- One of two folding blades on a drone's rotor that turns anticlockwise seen from above.
- Datum: the blade's vertical pivot, 23 mm from the motor's axis.
- Pivot: an 8 mm steel bush between two hub plates 8.7 mm apart. Friction washers and a spring take 2.7 mm of that height.
- Stop: a rib on the hub, its face 13 mm inboard of the pivot and 34 mm wide. The blade swings 90 degrees each way and must stop there.
- The next rotor's axis is 1,102 mm away, with blades of the same reach.
- Duty: 85 N of lift at 4,700 rpm for 3 N m of torque; most of the time about 3,450 rpm.
- Sun, dust and crop chemicals.
- Number: 1,600 a year.

Twist, taper and a pivot eye in one piece, alike from blade to blade, call for injection moulding. PA6-GF30 is stiff and tough enough. The mould parts along the camber line and is gated at the root, so that the fibres lie lengthwise.

The tip is 358 mm from the pivot, which leaves 340 mm between neighbouring discs. The chord is widest, 60 mm, at 112 mm out. The angle falls from 22 degrees near the root to 7 at the tip, as the speed rises.

Spinning and lift load the root about equally. About 60 g at 0.17 m and 492 rad/s pulls with 2.5 kN. The eye is 24 mm wide and 6 mm thick, with 95 mm2 beside the hole: 26 MPa. Lift adds bending: 85 N at about 0.25 m from the pivot is 21 N m, which would put over 200 MPa on the eye of a rigid blade. The pull takes most of it once the blade cones up by 2.5 degrees, but flexing the root that far still takes about 3 N m, or 30 MPa. Together that is nearly 60 MPa, about half of what moist PA6-GF30 bears, before the hole's edge concentrates it, so the root needs an overspeed test.

The eye's 12 mm radius clears the rib by 1 mm. Shoulders 13 mm off the centreline meet the rib's ends at 90 degrees. Edges are at least 0.9 mm thick, so the mould fills.

The model, in CadQuery:

```python
"""Blade CCW."""

import math
import cadquery as cq

BLADE_PIVOT = 23
BLADE_LENGTH = 358
ROOT_T = 6
WASHER_T = 1
RIB = (20, 34)
WAVE_GAP = 0.7  # a wave spring keeps the blade's friction
RIB_H = ROOT_T + 2 * WASHER_T + WAVE_GAP
BUSH, BLADE_EYE_R = (8, 5.1, RIB_H), 12
BLADE_ROWS = [(10, 18, 5.6, 4.4, 0, 0), (24, 24, 5.6, 3.6, 0, 0), (48, 36, 5.2, 1.6, 19, 0), (78, 53, 4.6, 1, 22, -2), (112, 60, 4.2, 1, 19, -3), (165, 56, 3.8, 0.9, 14, -1.5),
              (220, 48, 3.3, 0.9, 11, 0), (280, 38, 2.8, 0.9, 9, 1), (325, 29, 2.1, 0.9, 7.5, 1.5), (347, 20, 1.6, 0.9, 7, 1.5), (BLADE_LENGTH, 9, 1.2, 0.9, 7, 1.5)]


def blend(rows, x):
    """The row at x, on smooth curves that pass through the rows and never overshoot them."""
    k = max(i for i in range(len(rows) - 1) if i == 0 or rows[i][0] <= x)
    rate = lambda i: [(b - a) / (rows[i + 1][0] - rows[i][0]) for a, b in zip(rows[i], rows[i + 1])]
    slope = lambda i: [2 * p * q / (p + q) if p * q > 0 else 0 for p, q in zip(rate(max(i - 1, 0)), rate(min(i, len(rows) - 2)))]
    h = rows[k + 1][0] - rows[k][0]
    t = (x - rows[k][0]) / h
    return [(1 + 2 * t) * (1 - t) ** 2 * a + t * (1 - t) ** 2 * h * p + t * t * (3 - 2 * t) * b + t * t * (t - 1) * h * q
            for a, b, p, q in zip(rows[k], rows[k + 1], slope(k), slope(k + 1))]


BLADE_STATIONS = [10, 17, 24, 32, 41, 52, 65, 80, 97, 116, 138, 162, 188, 214, 240, 265, 288, 308, 325, 338, 347, 353, BLADE_LENGTH]


def blade_line(x, hand, face):
    """Points from the trailing to the leading edge: face 1 is the back, -1 the underside, 0 the camber line."""
    _, chord, thick, edge, angle, height = blend(BLADE_ROWS, x)
    points = []
    for u in (-1, -0.7, -0.35, 0, 0.35, 0.7, 1):
        belly = (1 - u * u) * (1 + 0.4 * u * min(angle / 7, 1))
        camber = height + u * chord / 2 * math.tan(math.radians(angle)) + 0.03 * chord * (1 - u * u) * min(angle / 7, 1)
        points.append(cq.Vector(x, hand * u * chord / 2, camber + face * (edge + (thick - edge) * belly) / 2))
    return points


hand = 1

wires = []
for x in BLADE_STATIONS:
    back, under = blade_line(x, hand, 1), blade_line(x, hand, -1)[::-1]
    wires.append(cq.Wire.assembleEdges([
        cq.Edge.makeSpline(back, parameters=list(range(7))), cq.Edge.makeLine(back[-1], under[0]),
        cq.Edge.makeSpline(under, parameters=list(range(7))), cq.Edge.makeLine(under[-1], back[0])]))
blade = cq.Workplane(obj=cq.Solid.makeLoft(wires))

heel = BLADE_PIVOT - RIB[0] / 2
eye_x = BLADE_EYE_R * math.cos(math.radians(93.4))
eye_y = BLADE_EYE_R * math.sin(math.radians(93.4))
root = (
    cq.Workplane("XY")
    .moveTo(eye_x, eye_y)
    .threePointArc((-BLADE_EYE_R, 0), (eye_x, -eye_y))
    .lineTo(RIB[1] / 2, -heel)
    .lineTo(20, -heel)
    .lineTo(20, heel)
    .lineTo(RIB[1] / 2, heel)
    .close()
    .extrude(ROOT_T / 2, both=True, taper=1)
)
bore = cq.Workplane("XY").circle(BUSH[0] / 2 + 0.1).extrude(ROOT_T / 2, both=True)

result = root.union(blade).cut(bore)
```
